An 85 g motor rotor runs at 4,300 rpm and has to be balanced after its magnets are bonded on. The hardened shaft and the magnets must not be cut. Design a piece for the front end of the rotor from which metal can be removed instead, enough to correct 1 g mm.

The datum is the front face of the shaft's 8 mm collar. From there the shaft is 6.47 mm in diameter for 3.2 mm, up to a ball bearing whose outer ring stands still. The motor housing's wall round the bearing stands still too: outside 11.6 mm diameter it begins 3 mm from the datum. Around the axis, the winding's insulators leave 19 mm free. The piece transmits no torque. It lies next to strong magnets, so chips must not cling to it. Make it for 30,000 rotors a year.

Heavy, easily cut and non-magnetic: that points to brass, turned from C360 bar. Steel chips would stick to the rotor's magnets.

The ring is 14 mm outside and 2.2 mm thick. It stands against the collar, leaves 1 mm to the bearing, 0.8 mm to the housing's wall round it and 2.5 mm all round to the insulators, so a cutter's small burr does no harm. It weighs about 2.2 g. Taking 0.17 g off near 6 mm radius corrects 1 g mm, and that is only 20 of its 264 mm³.

It carries no torque, so it is bonded: the bore is 6.5 mm, 0.03 mm over the shaft, with a 0.3 mm lead-in at each end. Both faces are alike and it can go on either way round.

The part in build123d (millimetres):

```python
"""Balance ring. Gives metal to take off in balancing."""

from build123d import *

ROTOR_SEAT_D = 6.5
HOLDER_D = 14
BALANCE_T = 2.2
LEAD_IN = 0.3
UP = (Align.CENTER, Align.CENTER, Align.MIN)


def half_section(*corners):
    """Half of a round piece's section, through corners (radius, z)."""
    with BuildSketch(Plane.XZ) as section:
        with BuildLine():
            Polyline(*corners, close=True)
        make_face()
    return section.sketch


def rotor_bore(length):
    """The bore of a piece on the rotor's seat, with a lead-in at each end."""
    r = ROTOR_SEAT_D / 2
    return half_section((0, 0), (r + LEAD_IN, 0), (r, LEAD_IN), (r, length - LEAD_IN), (r + LEAD_IN, length), (0, length))


with BuildPart() as ring:
    Cylinder(HOLDER_D / 2, BALANCE_T, align=UP)
    revolve(rotor_bore(BALANCE_T), Axis.Z, mode=Mode.SUBTRACT)

result = ring.part
```
